A gearbox ring slides 10 mm along its shaft to change speed while it spins at up to 450 rpm. Design the part that moves it.

Take the ring's axis as datum:
- The ring is 54 mm across, with a groove 5.6 mm wide and 47 mm in diameter at the bottom. The part must go on from the side.
- An air cylinder's M8 rod runs parallel to the axis, 49.0 mm from it. It pushes with 128 N and pulls with 108 N.
- A guide rail, also parallel, stands 44.0 mm from the axis, 39.2 degrees round from the rod. It has a 10 mm seat and a 16 mm collar, against which an M10 nut clamps the part. It slides with the part, and takes the tilting moment.

The surroundings are greasy, and the ring is hardened steel. One robot needs two.

The part rubs on a spinning steel ring, so I make it from phosphor bronze, which runs well against hardened steel with grease. It is flat, so a laser cuts the outline from 5 mm plate. That leaves 0.6 mm of side play in the groove.

The jaw is 47.6 mm wide inside and reaches just past half-way round. It slips on from the side and overlaps the ring's shoulders by 3.2 mm.

The rail slides along, so only the ring holds back the push. Its axis is 49.0 mm from the rod, so 128 N tilts the fork with 6.3 N m. One solid web joins jaw, rod hole and rail seat. Even counting only a 20 mm width at the collar's edge, 128 x 36.0 mm gives about 55 MPa. The jaw's arms are the weakest place, 7.2 mm wide. Half the push, 64 N, at the tip of the longer one acts 26 mm beyond its root and 25 mm to the side, and bends and twists it to about 87 MPa. Even annealed phosphor bronze bears some 130 MPa before it yields.

The rail's hole is reamed to 10.02 mm, because it sets the jaw's distance from the rail; the collar's face, with the nut tight, sets it square. The jaw can still swing round the rail, so it is centred on the ring before the rod's nuts are tightened. The rod's hole is 9 mm, loose on M8, so the cylinder only pushes and pulls.

The part in FreeCAD (millimetres):

```python
"""Shift fork. Its jaw's middle is the origin; the eye for the piston rod lies on +x, and the seat for the rail beside it."""

import math
import FreeCAD as App
import Part
from FreeCAD import Vector

CLEAR = {3: 3.4, 4: 4.5, 5: 5.5, 6: 6.6, 8: 9.0}  # clearance holes, by thread
DRIVE = (75.0, 67.0)
SLIP = 0.02
SHIFTER, FORK_RAIL = (44.0, 105.0), (75.0, 111.0)
FORK_T, FORK_INSIDE_D, FORK_D, FORK_EYE_D = 5.0, 47.6, 62.0, 20.0
FORK_REACH = math.dist(DRIVE, SHIFTER)
FORK_ANGLE, FORK_RAIL_ANGLE = (math.degrees(math.atan2(z - DRIVE[1], x - DRIVE[0])) for x, z in (SHIFTER, FORK_RAIL))
FORK_SEAT_D = 10.0
SHIFTER_ROD = 8


def toward(point, distance, angle):
    return (point[0] + distance * math.cos(math.radians(angle)), point[1] + distance * math.sin(math.radians(angle)))


def holes(shape, places, d):
    """Takes round holes out of the shape."""
    for x, y in places:
        shape = shape.cut(Part.makeCylinder(d / 2, FORK_T, Vector(x, y, -FORK_T / 2)))
    return shape


FORK_SEAT = toward((0, 0), math.dist(DRIVE, FORK_RAIL), FORK_RAIL_ANGLE - FORK_ANGLE)

bottom = -FORK_T / 2
up = Vector(0, 0, FORK_T)

corners = [Vector(x, y, bottom) for x, y in ((0, 0), FORK_SEAT, (FORK_REACH, 0))]
triangle = Part.Face(Part.makePolygon(corners + corners[:1]))
arm = triangle.makeOffset2D(FORK_EYE_D / 2).extrude(up)
part = arm.fuse(Part.makeCylinder(FORK_D / 2, FORK_T, Vector(0, 0, bottom))).removeSplitter()
if part.ShapeType != "Solid":
    part = part.Solids[0]

edges = [
    e
    for e in part.Edges
    if e.CenterOfMass.x > 1 and abs(math.hypot(e.CenterOfMass.x, e.CenterOfMass.y) - FORK_D / 2) < 0.01
]
part = part.makeFillet(6, edges)

r = FORK_INSIDE_D / 2
low, high = Vector(0, -r, bottom), Vector(0, r, bottom)
far_high, far_low = Vector(-FORK_D, r, bottom), Vector(-FORK_D, -r, bottom)
slot = Part.Wire([
    Part.Arc(low, Vector(r, 0, bottom), high).toShape(),
    Part.LineSegment(high, far_high).toShape(),
    Part.LineSegment(far_high, far_low).toShape(),
    Part.LineSegment(far_low, low).toShape(),
])
part = part.cut(Part.Face(slot).extrude(up))
part = part.cut(Part.makeBox(FORK_D, FORK_D + 2, FORK_T, Vector(-FORK_D - 6, -FORK_D / 2 - 1, bottom)))
part = holes(part, [(FORK_REACH, 0)], CLEAR[SHIFTER_ROD])
part = holes(part, [FORK_SEAT], FORK_SEAT_D + SLIP)

result = part.removeSplitter()
Part.show(result)
```
